Rubber skirts and slot lips along the robot's spray hood are 1,996 mm long and must be held evenly along their upper edge. Please design the bar that clamps them from inside.

The rubber lies against a 3 mm steel sheet between two end plates 2,000 mm apart. It is 8 mm thick on the skirts and 3 mm on the lips. M6 screws come through the sheet from outside: eight in a row, 275 mm apart, centred on the length. They are 20 mm long for the skirts and 12 mm for the lips. The rubber's edge is 14 mm beyond the screw line.

Rubbers wear and are changed on site, where nobody can hold a nut inside the hood. Four bars go into each machine, 100 a year, and they live in dirty water.

With no hand inside the hood, the bar itself must be the nut. I take S235 flat bar, 25 x 6, and tap eight M6 holes straight into it.

The 6 mm thickness suits both rubbers. On a lip, sheet, rubber and bar add up to 3 + 3 + 6 = 12 mm, exactly the short screw. On a skirt they make 17 mm, and the 20 mm screw stands 3 mm through. Either way all 6 mm of thread is used, one screw diameter.

At 25 wide the bar reaches 12.5 mm to each side of the screws, so it presses nearly to the rubber's edge at 14 mm.

The outer screws are 1,925 mm apart. I add 25 mm beyond each, which makes the bar 1,975 long and leaves 12.5 mm to each end plate for dropping it in. Sawing, drilling and tapping are all it takes, followed by paint.

The part in CadQuery (millimetres):

```python
"""Long clamp strip."""

import cadquery as cq

STRIP_W = 25
STRIP_T = 6
LONG_SKIRT_SCREWS = [275 * k - 962.5 for k in range(8)]

screws = LONG_SKIRT_SCREWS

result = (
    cq.Workplane("XY")
    .rect(2 * screws[-1] + 50, STRIP_W)
    .pushPoints([(x, 0) for x in screws])
    .circle(6 / 2)
    .extrude(STRIP_T)
)
```
